- Two of these keep a 290 g robot's tail off the floor when it starts, and give way where the floor rises. That makes 1,200 a year.
- Datum: the floor.
- Each slides upright in a 5.8 mm hole through a plate that lies from 4.5 to 7.5 mm up.
- At rest it must hang on the plate's top, its tip 0.2 mm off the floor, and it must be able to rise 3.2 mm.
- Above the plate is a 7.6 mm bore, closed 11.7 mm up.
- A coil spring of 3.2 mm outside diameter pushes down from that roof. It needs 9 mm of length at rest and gives 0.37 N there, 0.49 N at full lift. A spigot in the middle of the roof, 2.4 mm across and 1.5 mm long, centres its upper end.
- The tip skids over painted panels in any direction, indoors and in dust.

It rubs on the floor and in its hole without grease, so I choose acetal. The shape is round throughout and comes straight off a bar lathe, which saves a mould for 1,200 small pieces a year.

The stem is 5.5 mm, with 0.3 mm of play in the hole. Its lower end is a full hemisphere, so it rides over panel joints from any side. A 7 mm collar, 1 mm thick, rests on the plate. With 8.3 mm of overall length the tip hangs 0.2 mm off the floor, and the collar meets the roof after 3.2 mm.

The spring won't fit above the collar, so it stands inside. A 3.5 mm pocket, 5.8 deep, leaves a 2.5 mm floor and gives the spring its 9 mm. The wall round the pocket is 1 mm, ample for half a newton. Chamfers of 0.3 mm ease the collar's rim and the pocket's mouth.

The model, in build123d:

```python
"""Tail glide. A thimble with a collar; its round end lies on z = 0."""

from build123d import *

DECK_T = 3
GROUND_GAP = 4.5  # the tail clears a rise of 4 degrees in the floor
LOWER_TOP = GROUND_GAP + DECK_T
GLIDE_GAP = 0.2
GLIDE_D = 5.5
GLIDE_COLLAR_D = 7
GLIDE_COLLAR_T = 1
GLIDE_CHAMFER = 0.3
GLIDE_BORE, GLIDE_FLOOR = 3.5, 2.5
GLIDE_L = LOWER_TOP + GLIDE_COLLAR_T - GLIDE_GAP
BASE = (Align.CENTER, Align.CENTER, Align.MIN)
HANGING = (Align.CENTER, Align.CENTER, Align.MAX)

with BuildPart() as glide:
    Cylinder(GLIDE_D / 2, GLIDE_L, align=BASE)
    fillet(glide.edges().sort_by(Axis.Z)[0], GLIDE_D / 2)
    with Locations((0, 0, GLIDE_L)):
        Cylinder(GLIDE_COLLAR_D / 2, GLIDE_COLLAR_T, align=HANGING)
        Hole(GLIDE_BORE / 2, GLIDE_L - GLIDE_FLOOR)
    chamfer(glide.faces().sort_by(Axis.Z)[-1].edges(), GLIDE_CHAMFER)

result = glide.part
```
